A small depth camera hangs under a stacker's forks on a sliding bar. When the forks come down, a fixed finger meets the camera's holder from below and lifts it, bar and all, by up to 170 mm. Design the holder.

Datum: the bar's front face, its centreline, and the finger's top at contact.
- The bar is 40 mm wide and 10 thick, and ends 8 mm above the finger.
- The finger is 30 mm wide, centred, and reaches 30 mm forward.
- The camera is 90 wide, 25 deep and 24 high, 110 g, looking forward. Two M3 threads in its base are 45 mm apart, 12 mm from its back.
- Its lead, 5 mm thick, leaves rearward beside the bar, 34 mm right of the centreline seen from behind, and 15 mm above the camera's base.
- When fully lifted, the carriage is 43 mm above the finger.

About 1.3 kg rests on the finger, and it lands at every lowering. 200 a year.

The holder has to take a gentle knock from below, carry a light camera and guard its sides. A folded tray in 1.9 mm DC01 does all three: floor, back and two cheeks from one laser-cut blank. The folds start 2 mm clear of each other at the corners, so the sheet doesn't tear.

It is 110 mm wide, which leaves 8 mm on each side of the camera. The back and cheeks are 36 mm high, 7 mm under the carriage when lifted. The floor is 52 mm long, so it covers the finger and carries on 15 mm past the camera's front.

The finger must land on plain sheet. The camera's screws come up through the floor 22.5 mm to each side, and their heads miss the finger by almost 5 mm. Two M5 screws, 22 mm apart and 22 mm up, hold the back to the bar. A 12 mm hole beside them takes a grommet for the lead. The cheeks slope down to 14 mm at the front, to open the camera's view.

The model, in OpenSCAD:

```openscad
// Camera shoe. Floor on z = 0, back on x = 0, and two sloping cheeks.

$fn = 96;

T2 = 1.9;
CLEAR_3 = 3.4;  // ISO 273 clearance holes
CLEAR_5 = 5.5;
SIDES = [-1, 1];
CAMERA_Z = -228;
SHOE_L = 52;
SHOE_HALF = 55;
SHOE_H = 36;
LEAD_Y = -34;
LEAD_Z = 17;
GROMMET_HOLE = 12;
COVER_BEND_R = 2;

SHOE_SCREWS = [for (y = [-11, 11]) [y, CAMERA_Z + 22]];

r = COVER_BEND_R;
inset = T2 + r + 2;
eps = 0.1;

// The section of a sheet bent round a box, with inside radius r at each bend,
// kept only within the window from the box's lower left corner.
module bent(box, window, t, r) {
    intersection() {
        difference() {
            offset(r = r + t) offset(delta = -r - t) square(box);
            offset(r = r) offset(delta = -r - t) square(box);
        }
        square(window);
    }
}

// Through holes in a sheet of thickness T2 that lies on z = 0.
module holes(points, d) {
    for (p = points)
        translate([p[0], p[1], -eps])
            cylinder(d = d, h = T2 + 2 * eps);
}

// Floor and side cheeks, with the cheeks' tops sloping down to the front.
module cheeks() {
    slope = (SHOE_H - 14) / (SHOE_L - inset - 8);
    difference() {
        translate([inset, 0, 0])
            rotate([90, 0, 90])
                linear_extrude(SHOE_L - inset)
                    translate([-SHOE_HALF, 0])
                        bent([2 * SHOE_HALF, 2 * SHOE_H], [2 * SHOE_HALF, SHOE_H], T2, r);
        rotate([90, 0, 0])
            linear_extrude(2 * (SHOE_HALF + eps), center = true)
                polygon([
                    [inset + 8 - eps, SHOE_H + slope * eps],
                    [SHOE_L + eps, 14 - slope * eps],
                    [SHOE_L + eps, SHOE_H + slope * eps]
                ]);
    }
}

// Floor and back.
module back() {
    rotate([90, 0, 0])
        linear_extrude(2 * (SHOE_HALF - inset), center = true)
            bent([2 * SHOE_L, 2 * SHOE_H], [SHOE_L, SHOE_H], T2, r);
}

difference() {
    union() {
        cheeks();
        back();
    }
    rotate([90, 0, 90]) {
        holes([for (p = SHOE_SCREWS) [p[0], p[1] - CAMERA_Z]], CLEAR_5);
        holes([[LEAD_Y, LEAD_Z]], GROMMET_HOLE);
    }
    holes([for (s = SIDES) [24, s * 22.5]], CLEAR_3);
}
```
